A counterbalanced slab lifter needs the plate that joins its mast, steering and battery rack to the chassis. Measured from the mast's axis on the centreline, the mast's foot is 210 mm square and held by eight M16 screws, 25 and 75 mm to front and rear and 80 mm to each side, which reach 22 mm below the plate's top. A steering sleeve of 90 mm outside diameter passes through 175 mm behind, and four 20 mm square posts stand 220 and 430 mm behind, 188 mm to each side. A sensor bracket needs two M8 screws, 162 and 188 mm behind and 94 mm to the left. Underneath run two 10 mm side plates, 360 mm over their outer faces. The mast pulls forward with 5 kN·m, and any weight here helps to balance the load.

The mast's moment sets the thickness. If its foot pivots on its front edge, the rearmost screws pull about 8 kN each. A 25 mm plate of S355 takes the full 22 mm of M16 thread, 1.4 diameters, so no nuts are needed underneath. It also weighs about 41 kg, which is welcome as counterweight.

The plate is laser-cut, drilled, tapped and then welded into the chassis. It is 396 mm wide, so its edges are flush with the posts' outer faces, and 18 mm stands out past each side plate as a ledge for the weld. Its length of 550 mm runs from just ahead of the mast's foot to the rear faces of the posts. The steering hole is 90.4 mm, which lets the sleeve slide in before it is welded.

The part in OpenSCAD (millimetres):

```openscad
// Deck. +x is the rear and +y the right; the mast's axis is at x = 840, y = 0, and z = 0 is the plate's underside.

$fn = 96;

WELD_GAP = 0.4;  // on the diameter, where a boss is welded through a plate
M8 = 8;
M16 = 16;
WHEELBASE = 1015;
DECK_X = 730;
DECK_END = 1280;
DECK_W = 396;
DECK_T = 25;
SLEEVE_D = 90;
STRAIGHT_Y = -66;
STRAIGHT_FOOT = 40;
STRAIGHT_HOLES = 26;
PIVOT_X = 840;
MAST_BOLT_PITCH = 50;
MAST_BOLT_Y = 80;
MAST_BOLTS = [for (k = [-1.5, -0.5, 0.5, 1.5], y = [-MAST_BOLT_Y, MAST_BOLT_Y]) [PIVOT_X + k * MAST_BOLT_PITCH, y]];
STRAIGHT_SCREWS = [for (u = [-STRAIGHT_HOLES / 2, STRAIGHT_HOLES / 2]) [WHEELBASE + u, STRAIGHT_Y - STRAIGHT_FOOT + 12]];

// A convex face through rounded corners [u, v, radius], symmetric about y = 0.
module outline() {
    hull()
        for (side = [-1, 1]) {
            translate([DECK_X + 15, side * (DECK_W / 2 - 15)]) circle(r = 15);
            translate([DECK_END - 3, side * (DECK_W / 2 - 3)]) circle(r = 3);
        }
}

// Round holes at the given spots.
module holes(diameter, spots) {
    for (spot = spots)
        translate(spot) circle(d = diameter);
}

linear_extrude(height = DECK_T)
    difference() {
        outline();
        holes(SLEEVE_D + WELD_GAP, [[WHEELBASE, 0]]);
        holes(M16, MAST_BOLTS);
        holes(M8, STRAIGHT_SCREWS);
    }
```
